- One of two rods that carry the foot support of a leg exerciser and set the length of the lower leg.
- Distances from the knee axis: main tube 28 to 340 mm, free inside from 38 mm; second tube 175 to 215 mm, its axis 24 mm above the main tube's. Both have a 12.4 mm bore. The knee joint reaches 14 mm above the main tube's axis.
- A hand screw presses on the rod at 316 mm in the main tube and at 195 mm in the second.
- Ankle axis: 371 to 549 mm with the rod in the main tube, 246 to 429 mm in the second.
- At the ankle a 3 mm steel disc joins the rod's side for good. An M5 pivot screw passes through it and reaches 3.5 mm into the rod.
- Load: 25 N of foot on the pair, 71 mm beyond the ankle.
- 1,600 a year; often handled and wiped.

Bright bar of 12 mm fits the 12.4 mm bores as bought, so the rod is sawn, faced and chamfered 1 mm at both ends for easy entry. It is chromed mild steel, which welds well to the disc.

The length is 280 mm, with the ankle's axis 9 mm from the end. At the longest setting in the main tube, the inner end is then 278 mm from the knee. That leaves 62 mm inside, and the hand screw bears 38 mm from the end. In the second tube the rod still passes right through at full reach. At the shortest setting in the main tube it starts at 100 mm, clear of the blocked part. At the shortest in the second tube it ends 25 mm behind the knee axis: it passes 4 mm over the joint, and with the leg straight the thigh's tube swings up to about 4 mm below it.

Half the foot's load, 280 mm out from the tube's mouth, bends the rod by 3.5 N m, or 21 MPa.

The pivot thread is a blind M5, 5.5 mm deep, and goes in through the disc after welding so that the two threads line up.

CAD program (CadQuery, mm):

```python
"""Slide rod. The ankle's pivot screw goes through the disc and on into the rod.

z runs from the rod's inner end, the one toward the knee, to the foot; the disc joins the side at -x.
"""

import cadquery as cq

PITCH = {1.6: 0.35, 3: 0.5, 4: 0.7, 5: 0.8, 6: 1, 8: 1.25}

ROD_D = 12
SLIDE_L = 280
SLIDE_PAST = 9


def tapped(plane, d, thread, drilled):
    """A blind tapped hole, along the normal of the plane from its origin."""
    drill = cq.Workplane(plane).circle(round(d - PITCH[d], 1) / 2).extrude(drilled)
    return cq.Workplane(plane).circle(d / 2).extrude(thread).union(drill)


PIVOT_HOLE = (5, 5.5, 8)  # thread, its depth and the drill's

rod = cq.Workplane("XY").circle(ROD_D / 2).extrude(SLIDE_L).edges("%CIRCLE").chamfer(1)
pivot = cq.Plane.named("YZ", origin=(-ROD_D / 2, 0, SLIDE_L - SLIDE_PAST))
rod = rod.cut(tapped(pivot, *PIVOT_HOLE))

result = rod
```
